The forearm of our robot rolls ±190° inside a lip seal at the elbow, all day, at up to 50 rpm. The seal would wear a groove into the forearm's cast aluminium neck, so give it something better to run on.

Work from the shoulder where the neck starts. The neck is 54.96 mm in diameter and 19 mm long. The seal is for a 60 mm shaft, and its lip touches 3 to 4 mm from the shoulder. The forearm is pushed into the elbow neck first, with the seal already in place and out of sight, so the lip mustn't catch. Grease lies on one side of it, and damp may reach the other. Nothing else turns or loads the part. 600 a year.

A lip needs a hard, smooth, rust-free track. Cast aluminium doesn't rust, but it is soft, and its pores would break up a smooth surface. Stainless 420 can be hardened, so the sleeve is turned from it, hardened, then ground to 60 mm.

The bore is 55, which leaves 0.04 mm on the diameter for adhesive. Bonding loads the thin sleeve less than a press fit, which would stretch it and spoil the ground size. The wall is 2.5 mm.

It is 15 mm long and sits against the shoulder. The first 5.5 mm at the free end is a cone that starts at 56 mm, a slope of 20°, so the lip climbs on without being seen or folding back. The remaining 9.5 mm is full diameter, and the lip runs well inside it, 3 to 4 mm from the shoulder.

The model, in build123d:

```python
"""Roll sleeve."""

from dataclasses import dataclass
from build123d import *

UP = (0, 0, 1)
PITCH = {2.5: 0.45, 3: 0.5, 4: 0.7, 5: 0.8, 6: 1, 8: 1.25}


@dataclass(frozen=True)
class Round:
    """A turned shape on z = 0: steps of (diameter, up to z); two diameters make a taper."""
    outside: tuple
    inside: tuple = ()
    edge: float = 0.5
    grooves: tuple = ()  # diameter, from, to
    threads: tuple = ()  # male, diameter, pitch, from, to


LIP_SEALS = {"Waist seal": (140, 160, 12), "Roll seal": (60, 72, 8), "Shoulder shaft seal": (18, 26, 4), "Roll shaft seal": (24, 32, 4), "Roll bore seal": (19, 25, 4),
             "Inner union seal": (25, 37, 4), "Outer union seal": (45, 52, 4)}  # track, seat, width
SLEEVE_WALL = 2.5
SLEEVE_LEAD = (4, 5.5)
ROLL_SLEEVE_LONG = 15


def spun(points, at=(0, 0, 0), axis=UP):
    """A closed section of (radius, height), revolved."""
    return Plane(at, z_dir=axis).location * Solid.revolve(Face(Wire.make_polygon([(r, 0, z) for r, z in points])), 360, Axis.Z)


def drum(points, at=(0, 0, 0), axis=UP):
    return spun([(0, points[0][1]), *points, (0, points[-1][1])], at, axis)


def ring(outer, inner, z0, z1):
    return spun([(inner / 2, z0), (outer / 2, z0), (outer / 2, z1), (inner / 2, z1)])


def block(x, y, z):
    return Solid.make_box(*(abs(b - a) for a, b in (x, y, z)), Plane((min(x), min(y), min(z))))


def stairs(steps, start=0):
    """The (radius, z) corners of a list of steps."""
    points = []
    for d, end in steps:
        first, last = d if isinstance(d, tuple) else (d, d)
        points += [p for p in ((first / 2, start), (last / 2, end)) if p not in points[-1:]]
        start = end
    return points


def section(shape):
    """The outside and the inside of a turned shape, from z = 0 up, with square edges broken."""
    outside, inside = stairs(shape.outside), stairs(shape.inside or ((0, shape.outside[-1][1]),))
    loop, sides = [Vector(p) for p in outside + inside[::-1]], ([], [])
    for k, p in enumerate(loop):
        back, on = loop[k - 1] - p, loop[(k + 1) % len(loop)] - p
        edge = min(shape.edge, 0.5 * back.length, 0.5 * on.length)
        square = p.X > 2.05 and abs(back.dot(on)) < 1e-9 and on.cross(back).Z > 0 and edge >= 0.25
        sides[k >= len(outside)].extend((q.X, q.Y) for q in ((p + back.normalized() * edge, p + on.normalized() * edge) if square else (p,)))
    return sides[0], sides[1][::-1]


def drilled_depth(holes):
    return holes.depth + (3 * PITCH[holes.d] if holes.kind == "tap" and holes.blind else 0)


def cut(*groups):
    """Takes holes out of the piece that is being built."""
    for holes in groups:
        r = holes.d / 2
        mouth = [(holes.head[0] / 2, 0), (holes.head[0] / 2, -holes.head[1]), (r, -holes.head[1])] if holes.head else [(r + holes.lead, 0), (r, -holes.lead)] if holes.lead else [(r, 0)]
        core = [(r - PITCH[holes.d] / 2, z) for z in (-holes.depth, -drilled_depth(holes))] if holes.kind == "tap" and holes.blind else []
        add([drum([*mouth, (r, -holes.depth), *core], spot, holes.out) for spot in holes.spots], mode=Mode.SUBTRACT)


def take(*solids):
    for solid in solids:
        add(solid, mode=Mode.SUBTRACT)


def flat(distance, z0, z1):
    return block((distance, distance + 10), (-10, 10), (z0, z1))


def wear_sleeve(seal, length, stock=0):
    """Hardened and ground; the seal's lip rides up the cone at z = 0."""
    track, (less, lead) = LIP_SEALS[seal][0], SLEEVE_LEAD
    return Round((((track + stock - less, track + stock), lead), (track + stock, length)), ((track - 2 * SLEEVE_WALL - stock, length),), 0.3 + stock / 2)


shape = wear_sleeve("Roll seal", ROLL_SLEEVE_LONG)
holes = ()
flats = ()

outside, inside = section(shape)
with BuildPart() as piece:
    with BuildSketch(Plane.XZ):
        Polygon(*outside, *inside[::-1], align=None)
    revolve(axis=Axis.Z)
    take(*(ring(d + 4, d, z0, z1) for d, z0, z1 in shape.grooves), *(flat(*f) for f in flats))
    cut(*holes)

result = piece.part
```
